A robot arm's foot, 220 × 170 mm and 14 mm thick, stands on the upper plate of a hollow steel pedestal. Below the plate is a column of the same outline, with 6 mm walls and 16 mm corner radii, which it closes for good. From the plate's centre, four M8 × 25 screws come down at (±92, ±74) mm, and two 6 mm dowels place the foot at (24, 75) and (−66, −75). The arm turns with up to 137 N·m about the vertical and tips with about 83 N·m, taken from the plate's centre. It has to return to the same place after being exchanged. Dry indoor use; 100 plates a year, one per machine.

The seat must be flat after welding has pulled it about, so the plate starts as laser-cut 20 mm S235 and is ground to 19.5 mm once the pedestal is welded. Threads and dowel holes are cut after that too.

Its outline is 220 × 170 mm with 16 mm corners, flush with the column. The M8 threads then lie only 12 and 5 mm inside the walls, and the screws' pull passes almost straight into them.

The screws stand 118 mm from the centre, so 137 N·m puts 137 / (4 × 0.118) = 290 N across each, which clamping friction takes easily. The threads are 13 mm deep. Each screw enters 11 mm, and the tap drill stops 2.75 mm short of the underside.

The dowel holes are reamed to 5.98 mm, 10 mm deep, for a press fit. The arm comes back to the same place.

The part in FreeCAD (millimetres):

```python
"""Pedestal top."""

import math
import FreeCAD as App
import Part
from FreeCAD import Vector

PEDESTAL = (220, 170, 175)
PEDESTAL_PLATE = 19.5
PEDESTAL_R = 16
FOOT_THREAD = 13
DOWEL_SEAT = 10
FOOT_MIDDLE = -44
FOOT_SCREWS = (184, 148)
FOOT_PINS = [(-20, 75), (-110, -75)]
PITCH = {3: 0.5, 4: 0.7, 5: 0.8, 6: 1, 8: 1.25, 10: 1.5, 16: 2}  # ISO metric coarse


def grid(x, y, at=(0, 0)):
    """The four corners of a rectangle."""
    return [(at[0] + i * x / 2, at[1] + j * y / 2) for i in (-1, 1) for j in (-1, 1)]


def tight(d):
    """The reamed hole into which a dowel is pressed."""
    return round(d - (0.02 if d <= 6 else 0.03), 2)


def moved(points, by):
    return [(x + by[0], y + by[1]) for x, y in points]


def block(size, z0, z1, r):
    """Extrudes a rectangle with corners of radius r."""
    box = Part.makeBox(size[0], size[1], z1 - z0, Vector(-size[0] / 2, -size[1] / 2, z0))
    return box.makeFillet(r, [e for e in box.Edges if e.BoundBox.ZLength > (z1 - z0) / 2])


def hole(shape, d, z0, z1, at):
    return shape.cut([Part.makeCylinder(d / 2, abs(z1 - z0), Vector(x, y, min(z0, z1))) for x, y in at])


def tapped(shape, d, face, depth, at):
    """A blind thread from face, upward if depth is positive; the tap drill runs three pitches on."""
    shape = hole(shape, d, face, face + depth, at)
    return hole(shape, d - PITCH[d], face, face + depth + math.copysign(3 * PITCH[d], depth), at)


FOOT_BOLTS, FOOT_DOWELS = grid(*FOOT_SCREWS), moved(FOOT_PINS, (-FOOT_MIDDLE, 0))


def pedestal_plate(under=0, over=0):
    """The plate as ground, with its underside on z = 0; under and over would add stock below and above."""
    return block(PEDESTAL, -under, PEDESTAL_PLATE + over, r=PEDESTAL_R)


plate = pedestal_plate()
plate = tapped(plate, 8, PEDESTAL_PLATE, -FOOT_THREAD, FOOT_BOLTS)
plate = hole(plate, tight(6), PEDESTAL_PLATE - DOWEL_SEAT, PEDESTAL_PLATE, FOOT_DOWELS)

result = plate
Part.show(result)
```
